Each machine has a camera at its front and its rear, in the same housing: 60 a year. It protects a small camera and its lights from resin, and from air at 0.5 bar above atmosphere.

Datum: the outer face of the shell that it plugs into. Depths go inwards.

- Seat in the shell: 31.2 mm bore down to 15.8 mm, then a 30-degree ramp to 30 mm, through to 22 mm. Two M4 set screws come in at 13 mm depth. The O-ring has a 1.5 mm cord and must seal in the 30 mm part.
- Camera: 13.9 mm diameter, 29 mm long, reaching 12.8 mm out from the datum.
- Light board: a ring, 14 mm inside, 28 mm outside and 1.6 mm thick, with a diffuser ring 28.3 mm across and 3 mm thick. Its 2 mm lead leaves 10.3 mm off the axis.
- Window: a glass disc 32 mm across and 3 mm thick.

At the rear a cable gland leaves 18 mm of radius, and nothing should stand out more than 16 mm.

One window covers both camera and lights, so there is a single glass joint to keep tight. The disc beds on a ledge 13 mm out, in a 32.4 mm recess, and outside pressure pushes it home. The ledge supports about 1.75 mm all round.

The body is turned from 6061-T6, 35 mm in diameter and 16 mm high outside, which stays inside the 18 mm radius. The recess leaves 1.3 mm of rim round the glass.

Its stem follows the seat in two steps. The upper 31.14 mm part takes the set screws. The lower 29.94 mm part carries the O-ring at 19.3 mm depth, so the ring seals behind the screws and their marks never touch it.

A 14 mm bore holds the camera. A 28.5 mm pocket, 10 mm deep, takes board and diffuser. The lead has a 4.8 mm hole, which is potted afterwards. The stepped bore is cut first, then the sealed stem.

CAD program (CadQuery, mm):

```python
"""Camera housing. One glass disc shuts it, bedded in fluorosilicone on a ledge; the pipe's pressure presses it home."""

import cadquery as cq

LEAD_IN = 0.5
SEAL_STEP = 0.6  # a bore is so much wider, a side, where an O-ring passes cross holes
PLUG_WALL = 22
CAMERA_D = 35
CAMERA_L = 16
CAMERA_SPIGOT = 30
CAMERA_MOUTH = CAMERA_SPIGOT + 2 * SEAL_STEP
CAMERA_RELIEF = 15.8
WINDOW_D, WINDOW_T, LIGHT_RING = 32, 3, (17, 28.3, 3)
LED_AT = 3
LED_LEAD = 10.3


def seal_groove(r, z, cord):
    """Corners of an O-ring groove in a shaft of radius r, centred on z, in rising order."""
    half, root = {1.5: 1.0, 2: 1.325}[cord], r - 0.75 * cord
    return [(r, z - half), (root, z - half), (root, z + half), (r, z + half)]


CAMERA_SEAL, CAMERA_BACK = -19.3, -PLUG_WALL  # the O-ring lies behind the set screws
CAMERA_LEDGE = CAMERA_L - WINDOW_T

r, pilot, step, seat, bore = CAMERA_D / 2, CAMERA_SPIGOT / 2 - 0.03, CAMERA_MOUTH / 2 - 0.03, WINDOW_D / 2 + 0.2, LIGHT_RING[1] / 2 + 0.1

profile = [
    (7, CAMERA_BACK),
    (pilot - LEAD_IN, CAMERA_BACK),
    (pilot, CAMERA_BACK + 1),
    *seal_groove(pilot, CAMERA_SEAL, 1.5),
    (pilot, -CAMERA_RELIEF),
    (step, SEAL_STEP - CAMERA_RELIEF),
    (step, 0),
    (r, 0),
    (r, CAMERA_L - LEAD_IN),
    (r - LEAD_IN, CAMERA_L),
    (seat, CAMERA_L),
    (seat, CAMERA_LEDGE),
    (bore, CAMERA_LEDGE),
    (bore, LED_AT),
    (7, LED_AT),
]
housing = cq.Workplane("XZ").polyline(profile).close().revolve(360, (0, 0), (0, 1))

# potted round the lead
lead_hole = (
    cq.Workplane("XY", origin=(LED_LEAD, 0, CAMERA_BACK))
    .circle(4.8 / 2)
    .extrude(PLUG_WALL + LED_AT)
)

result = housing.cut(lead_hole)
```
